A 150/5 A measuring transformer of class 0.5 parts by hand to go round a busbar in a dusty indoor panel, and this part closes its magnetic circuit below the bar; 20,000 are needed a year. With the joint plane as zero, it meets two core faces of 15 x 22 mm, the 22 mm lying along the bar and their centres 58 mm apart, and it carries the flux for 0.65 V in 30 turns at 50 Hz, while the air in both joints together may take at most 0.25% of the 150 A. A spring pushes up on its middle with about 41 N, 25 mm below the plane; case stops lie 8.5 and 26.2 mm below the plane, 12 mm to each side of the middle, and must leave at least 1 mm of travel each way, between guides 22.8 mm apart along the bar.

The joints decide the accuracy, so I start there. Legs of 15 x 22 mm match the faces above, and the flux density is 0.65 / (4.44 x 50 x 30 x 330 mm²) = 0.3 T. At that density two gaps of 0.001 mm take 0.34 A, or 0.23% of 150 A; gaps of 0.01 mm would take 2.3%. The faces are therefore ground, then lapped together with their partners, and oiled against rust.

The part is the shorter piece of a ring wound from grain-oriented strip, annealed, bonded and cut. Winding keeps the grain along the flux round both corners, which stacked U-shaped sheets can't do. The inside radius is 5 mm, and 15 mm of strip makes it 20 mm outside. The last 5 mm of each leg is straight, so the cut crosses the layers squarely.

The yoke is also 15 mm thick, since it carries the same flux. Its top lies 10 mm below the joint and its underside 25 mm, which leaves 1.5 mm of travel up and 1.2 mm down.

CAD program (build123d, mm):

```python
"""Lower core. The joint plane, the brief's zero, lies at z = 37 here."""

from build123d import *

WIDTH = 89
CUT_Z, CORE_BUILD, CORE_STRIP = 37, 15, 22
EYE_W, EYE_BOTTOM, EYE_TOP, EYE_R = 43, 27, 67.5, 5
CORE_BOTTOM = EYE_BOTTOM - CORE_BUILD
CORE_TOP = EYE_TOP + CORE_BUILD


def span(u0, u1, v0, v1, radius=0, mode=Mode.ADD):
    """A rectangle between two pairs of edges, in the open sketch."""
    with Locations(((u0 + u1) / 2, (v0 + v1) / 2)):
        if radius:
            RectangleRounded(abs(u1 - u0), abs(v1 - v0), radius, mode=mode)
        else:
            Rectangle(abs(u1 - u0), abs(v1 - v0), mode=mode)


def column(middle, width, v0, v1, radius=0, mode=Mode.ADD):
    """A rectangle about an upright centre line, in the open sketch."""
    span(middle - width / 2, middle + width / 2, v0, v1, radius, mode)


z0 = 0
z1 = CUT_Z

with BuildPart() as core:
    with BuildSketch(Plane.XZ):
        column(0, EYE_W + 2 * CORE_BUILD, CORE_BOTTOM, CORE_TOP, EYE_R + CORE_BUILD)
        column(0, EYE_W, EYE_BOTTOM, EYE_TOP, EYE_R, Mode.SUBTRACT)
        column(0, WIDTH, z0, z1, mode=Mode.INTERSECT)
    extrude(amount=CORE_STRIP / 2, both=True)

result = core.part
```
